Design the screwed-in cartridge housing of a water valve: it guides the stem, gives the seat and closes the chamber. z = 0 is the body's top face.

- Body: 19 mm bore to z = -2.3, M18 × 1 to -9.5, 17 mm bore to -14, then 15 mm. A 4.5 mm outlet opens at -11.5.
- Stem: 9.9 mm across above z = 0, with an O-ring; 6 mm across below, with a 7.7 mm collar near its end. It moves down 6 mm.
- Seat washer: rubber, 12 mm across, 2 mm thick, its free top at z = -18.8 when shut. A 13.6 mm cup round it reaches -18.6.
- A lever pushes the stem with up to 107 N, 3.2 mm off axis, starting at z = 31.4. Keep below z = 25.4.
- 8.6 bar, 82 °C. Removable with a spanner.

Seat and guide must share one axis, so both belong in one piece turned from C360 brass bar, then chromed.

The 10 mm guide runs from near the top, at z = 25, down to -6.5. That supports the stem close under the off-centre push and leaves 0.5 mm below its shoulder at full stroke.

An 8.5 mm throat passes the stem's collar. Round it a seat ring, 10.5 mm across, stands 0.8 mm proud at z = -19.1 and bites the washer by 0.3 mm, or 15%. The foot behind it stays 0.3 mm off the cup's rim, which limits further bite.

Four 3.5 mm ports lead into a groove round the 12 mm waist, so water finds the outlet whatever angle the thread stops at. O-ring grooves above the thread and on the nose keep water from leaking out or bypassing the seat. Two flats, 14 mm apart, take the spanner.

CAD program (OpenSCAD, mm):

```openscad
// Bonnet.

$fn = 96;
eps = 0.01;

BONNET_THREAD = [18, 1, 17]; // M18 x 1
GLAND = 1.2;
GROOVE_W = 2.1;
BREAK = 0.3;
MOUTH_D = 19;
MOUTH_DEPTH = 2.3;
LEAD_IN = 0.9;
CHAMBER_D = 15;
FIT = 0.1;

COLLAR_D = 26.5;
COLLAR_H = 6;
CONE_D = 24.5;
CONE_TOP_D = 16.5;
BONNET_H = 25;
FLATS_AF = 14;
FLATS_H = 4.5;

THREAD_Z = -8;
WAIST_D = 12;
LAND_Z = -13.5;
NOSE_SEAL_Z = -17.2;
FOOT_Z = -18.3;
SEAT_Z = -19.1;

GUIDE_BORE = 10;
GUIDE_FLOOR = -6.5;
THROAT_D = 8.5;
SEAT_D = 10.5;
SEAT_BREAK = 0.2;
PORT_D = 3.5;
PORT_Z = -10.75;

// root diameter, z0, z1
COLLAR_GROOVE = [MOUTH_D - 2 * GLAND, -MOUTH_DEPTH, 0];
GALLERY_GROOVE = [WAIST_D, LAND_Z, THREAD_Z];
NOSE_GROOVE = [CHAMBER_D - 2 * GLAND, NOSE_SEAL_Z, NOSE_SEAL_Z + GROOVE_W];

// Two corners [diameter, z]: the chamfer on an end that looks to +z.
function tip_of(d, z, chamfer) = [[d - 2 * chamfer, z], [d, z - chamfer]];

// The same on an end that looks to -z.
function foot_of(d, z, chamfer) = [[d, z + chamfer], [d - 2 * chamfer, z]];

BONNET_TOP = concat(
    tip_of(CONE_TOP_D, BONNET_H, BREAK),
    [[CONE_D, COLLAR_H], [COLLAR_D, COLLAR_H - 1]]
);
BONNET_FOOT = concat(
    foot_of(COLLAR_D, 0, 0.8),
    [[BONNET_THREAD[0], 0]],
    foot_of(BONNET_THREAD[0], THREAD_Z, 0.6),
    [[CHAMBER_D - FIT, THREAD_Z]],
    foot_of(CHAMBER_D - FIT, FOOT_Z, 0.4),
    [[SEAT_D + 2 * (FOOT_Z - SEAT_Z), FOOT_Z], [SEAT_D, SEAT_Z]]
);
GUIDE = [
    [GUIDE_BORE + LEAD_IN, BONNET_H + eps],
    [GUIDE_BORE + LEAD_IN, BONNET_H],
    [GUIDE_BORE, BONNET_H - 1.2],
    [GUIDE_BORE, GUIDE_FLOOR]
];

// Half section through corners of [diameter, z], closed along the bore.
module outline(corners, bore = 0) {
    closed = concat(
        [[bore, corners[0][1]]],
        corners,
        [[bore, corners[len(corners) - 1][1]]]
    );
    polygon([for (c = closed) [c[0] / 2, c[1]]]);
}

module groove(root, z0, z1) {
    outline([[2 * COLLAR_D, z0], [2 * COLLAR_D, z1]], bore = root);
}

module seat_break() {
    outline([
        [THROAT_D, SEAT_Z + SEAT_BREAK],
        [THROAT_D + 2 * SEAT_BREAK, SEAT_Z],
        [THROAT_D + 2 * SEAT_BREAK, SEAT_Z - eps]
    ]);
}

module turned_body() {
    rotate_extrude()
        difference() {
            outline(concat(BONNET_TOP, BONNET_FOOT), THROAT_D);
            outline(GUIDE); // guides the stem close under the lever's push
            seat_break();
            for (sizes = [COLLAR_GROOVE, GALLERY_GROOVE, NOSE_GROOVE])
                groove(sizes[0], sizes[1], sizes[2]);
        }
}

module flats() {
    for (side = [-1, 1])
        translate([0, side * (FLATS_AF + 10) / 2, BONNET_H - FLATS_H / 2 + eps / 2])
            cube([COLLAR_D, 10, FLATS_H + eps], center = true);
}

module ports() {
    for (turn = [[90, 0, 0], [0, 90, 0]])
        translate([0, 0, PORT_Z])
            rotate(turn)
                cylinder(d = PORT_D, h = 2 * WAIST_D, center = true);
}

module bonnet() {
    difference() {
        turned_body();

        // spanner flats
        flats();

        // side ports
        ports();
    }
}

bonnet();
```
